- Closes the underside of a drone's body against spray. Datum: body centre, z = 0 on the arms' axes.
- Canopy above: meets it at z = −4. Half outline: (187, 28), (173, 63), (134, 130), (58, 153), (35, 181), then the same points at −x, ending at (−195, 6). Its rim has a rebate 1.2 mm deep and 4 mm high, with a 2 mm foam strip under its roof.
- Canopy screws: six M3 at z = 2.6, at (±82, ±146) and (−184, ±34).
- Six arms, every 60 degrees from 30: rubber collars fill openings 48 wide and 41 high, widest at z = −4.
- Plate above the floor: underside at z = −24, its edge 7.5 mm inside the outline, with foam tape 3 mm wide and 0.8 mm thick along it. Twelve M3 screws with 9 mm washers, 160 mm out and 29.3 mm either side of each arm, and two at (160, ±12), which carry the camera's foot, pass spacers 6 mm wide and 3 mm long.
- Also to clear: leg fittings, 44 x 32 mm, at (±65, ±116); 31 mm grommets at (±128, 0); 6 mm screw heads at (±106, ±27).
- 2,000 a year.

This is a cover, not a structure, so I mould it in ABS, with a 2.4 mm floor and 2.6 mm sides, and paint it. The sides have 2 degrees of draft. Each arm opening is widest at the seam, so its lower half leaves the mould without a slide.

A lip 2.5 mm high stands inside the canopy's rebate with 0.2 mm of clearance, and makes water climb to get in. It squeezes the foam strip there from 2 mm to 1.5 mm.

The floor has 6.4 mm holes for the spacers. The washers and the camera's foot cover these holes from below and hold the floor up. The spacers are 3 mm long against a 2.4 mm wall, so tightening the screws squeezes the 0.8 mm tape to 0.6 mm and can't crush the plastic. One opening of 182 x 268 mm, trimmed to stay inside the tape, lets all four leg fittings through. Two 33 mm holes clear the grommets, and four of 9 mm the screw heads.

Six tabs, 12 mm wide and 4.2 mm thick, rise behind the canopy. They are drilled 4 mm for heat-set M3 inserts.

Below the seam, a solid tab would run into the side and make a lump 6.6 mm thick, 2.5 times the side's own wall, which would sink and show through the paint. So each tab is hollowed from the inside, between the floor and z = −2, and stands on two ribs 1.5 mm thick, one at each edge. Between them the side keeps its own 2.6 mm. A lifter in the mould forms each hollow. A slot from below would need a steel blade too thin for its depth.

The part in build123d (millimetres):

```python
"""Lower shell."""

import math
from build123d import *

ARMS = [30, 90, 150, 210, 270, 330]
SEAM, SHELL_WALL, SHELL_DRAFT, SHELL_BLEND, LAP = -4, 2.4, 2, 2.5, 2.5
SHELL_FACE = 181  # from the centre to the faces that the arms leave by
SHELL_NOSE, SHELL_TAIL, SHELL_WAIST = (187, 28), (-195, 6), (58, 153)
FACE_WIDTHS = (32, 46, 35)  # a corner arm's face toward the end and toward the side, and half a side arm's face
NOTCH_W, NOTCH_H, NOTCH_R = 48, 41, 6
FLOOR_OPENING = (182, 268)
CANOPY_SCREW_Z, CANOPY_TAB = 2.6, (12, 4.2, 8.5)  # width, thickness and top of the tabs that take them
TAB_RIB, TAB_HOLLOW = 1.5, -2  # each tab is hollow from the floor up to here, and stands on two ribs, so that the side doesn't sink
FLOOR_TAPE, SHELL_SPACER = (3, 0.8), (3.2, 6, 3)  # the foam tape under the bottom plate, and the sleeves that set its squeeze
PLATE_T = 2
PLATE_GAP = 44
BOTTOM_INSET = 7.5
CLAMP_AT = (105, 160)
CLAMP_POST = 29.3
CABLE_PORTS, CABLE_PORT_D = [(-128, 0), (128, 0)], 25
CAMERA_BOLTS = [(160, -12), (160, 12)]
INSERT_HOLE = {3: 4, 4: 5.6, 6: 8}
DOWN = (Align.CENTER, Align.CENTER, Align.MAX)


def tan(degrees):
    return math.tan(math.radians(degrees))


def polar(radius, degrees, aside=0):
    c, s = math.cos(math.radians(degrees)), math.sin(math.radians(degrees))
    return radius * c - aside * s, radius * s + aside * c


def both_sides(half):
    """An outline from its half on the +y side."""
    return [*half, *((x, -y) for x, y in reversed(half) if y)]


def left_and_right(half):
    """An outline from its half on the +x side."""
    return [*half, *((-x, y) for x, y in reversed(half) if x)]


def anticlockwise(points):
    return points if sum(a[0] * b[1] - b[0] * a[1] for a, b in zip(points, [*points[1:], points[0]])) > 0 else points[::-1]


def inset(points, by):
    """A polygon with each side moved inward."""
    points, out = [Vector(p) for p in anticlockwise(points)], []
    for a, b, c in zip([points[-1], *points], points, [*points[1:], points[0]]):
        m, n = (Vector(0, 0, 1).cross(v).normalized() for v in (b - a, c - b))
        corner = b + (m + n) * (by / (1 + m.dot(n)))
        out.append((corner.X, corner.Y))
    return out


def outline(points, plane=Plane.XY, radius=0):
    with BuildSketch(plane) as sketch:
        Polygon(*anticlockwise(points), align=None)
        if radius:
            fillet(sketch.vertices(), radius)
    return sketch.sketch


def drafted(points, levels, plane=Plane.XY, radius=0, mode=Mode.ADD):
    """A polygon lofted through (height, inset) levels."""
    return loft([outline(inset(points, by), plane.offset(z), radius and radius - by) for z, by in levels], ruled=True, mode=mode)


def rectangle(x0, x1, y0, y1):
    return [(x0, y0), (x1, y0), (x1, y1), (x0, y1)]


def hole(d, depth):
    Cylinder(d / 2, depth, align=DOWN, mode=Mode.SUBTRACT)


END_WIDTH, SIDE_WIDTH, ARM_WIDTH = FACE_WIDTHS
SHELL = both_sides([SHELL_NOSE, polar(SHELL_FACE, 30, -END_WIDTH), polar(SHELL_FACE, 30, SIDE_WIDTH), SHELL_WAIST, (ARM_WIDTH, SHELL_FACE), (-ARM_WIDTH, SHELL_FACE),
                    (-SHELL_WAIST[0], SHELL_WAIST[1]), polar(SHELL_FACE, 150, -SIDE_WIDTH), polar(SHELL_FACE, 150, END_WIDTH), SHELL_TAIL])
PLATE_UNDER = -PLATE_GAP / 2 - PLATE_T
SHELL_BOTTOM = PLATE_UNDER - SHELL_SPACER[2]
SHELL_FLOOR = SHELL_BOTTOM + SHELL_WALL
NOTCH = left_and_right([(NOTCH_W / 2 - NOTCH_R, -NOTCH_H / 2), (NOTCH_W / 2 - 0.5, NOTCH_R - NOTCH_H / 2), (NOTCH_W / 2, SEAM),  # the opening for a collar, widest at the seam
                        (NOTCH_W / 2 - 0.5, NOTCH_H / 2 - NOTCH_R), (NOTCH_W / 2 - NOTCH_R, NOTCH_H / 2)])


def shell_level(z, by=0):
    return z, by + abs(z - SEAM) * tan(SHELL_DRAFT)


def canopy_screws():
    """Each screw's place on the canopy's outer face, square to that face."""
    places = []
    for side, share in ((2, 0.68), (6, 0.32), (8, 0.5), (10, 0.5), (12, 0.68), (16, 0.32)):
        a, b = Vector(SHELL[side]), Vector(SHELL[side + 1])
        out = (b - a).cross(Vector(0, 0, 1)).normalized()
        at = a + (b - a) * share - out * shell_level(CANOPY_SCREW_Z)[1] + Vector(0, 0, CANOPY_SCREW_Z)
        places.append(Location(Plane(at, x_dir=b - a, z_dir=out + Vector(0, 0, tan(SHELL_DRAFT)))))
    return places


def arm_notches():
    with BuildPart() as notch:
        extrude(outline(NOTCH, Plane.YZ.offset(SHELL_FACE - 8)), 12)
    return [Rot(0, 0, a) * notch.part for a in ARMS]


def clamp_bolts(at=CLAMP_AT, aside=CLAMP_POST):
    return [polar(x, a, y) for a in ARMS for x in at for y in (-aside, aside)]


SHELL_BOLTS = clamp_bolts(CLAMP_AT[1:])
drilled = True

width, thick, top = CANOPY_TAB
with BuildPart() as shell:
    drafted(SHELL, [shell_level(SHELL_BOTTOM), shell_level(SEAM)])
    fillet(shell.edges() - shell.edges().group_by(Axis.Z)[-1], SHELL_BLEND)
    drafted(SHELL, [(SEAM, SHELL_WALL / 2 + 0.2), shell_level(SEAM + LAP, SHELL_WALL / 2 + 0.2)])
    drafted(SHELL, [shell_level(SHELL_FLOOR, SHELL_WALL + 0.2), (SEAM + LAP + 1, SHELL_WALL + 0.1)], mode=Mode.SUBTRACT)
    for place in canopy_screws():  # tabs for the canopy's inserts
        level = Plane((place.position.X, place.position.Y, 0), x_dir=-Plane(place).x_dir)  # its y points outward
        rise, seam = top - SEAM, shell_level(CANOPY_SCREW_Z)[1] - SHELL_WALL
        rows = [(SHELL_FLOOR - 1, width / 2 + 0.4, seam - thick - 0.3, seam - 0.1), (SEAM, width / 2, seam - thick, seam), (top, width / 2 - 0.2, seam - thick + 0.15, seam - rise * tan(SHELL_DRAFT))]
        with BuildPart():
            loft([outline(rectangle(-half, half, back, front), level.offset(z)) for z, half, back, front in rows], ruled=True)
            room = width / 2 - TAB_RIB
            hollow = left_and_right([(room, seam - thick - 1), (room - 0.1, seam + 1)])  # widens inward, the way that the lifter leaves
            drafted(hollow, [(SHELL_FLOOR - 2, -0.4), (TAB_HOLLOW, 0)], level, mode=Mode.SUBTRACT)
    add(arm_notches(), mode=Mode.SUBTRACT)
    with BuildSketch(Plane.XY.offset(SHELL_FLOOR)):  # the leg seats pass here, inside the floor's tape
        RectangleRounded(*FLOOR_OPENING, 3)
        add(outline(inset(SHELL, BOTTOM_INSET + FLOOR_TAPE[0] + 0.5)), mode=Mode.INTERSECT)
    extrude(amount=-SHELL_WALL, mode=Mode.SUBTRACT)
    with Locations((0, 0, SHELL_FLOOR)):
        with Locations(*SHELL_BOLTS, *CAMERA_BOLTS):
            hole(SHELL_SPACER[1] + 0.4, SHELL_WALL)
        with Locations(*[p for p in clamp_bolts(CLAMP_AT[:1]) if abs(p[0]) > FLOOR_OPENING[0] / 2]):
            hole(9, SHELL_WALL)
        with Locations(*CABLE_PORTS):
            hole(CABLE_PORT_D + 8, SHELL_WALL)
    if drilled:
        with Locations(*canopy_screws()):
            hole(INSERT_HOLE[3], SHELL_WALL + thick + 2)

result = shell.part
```
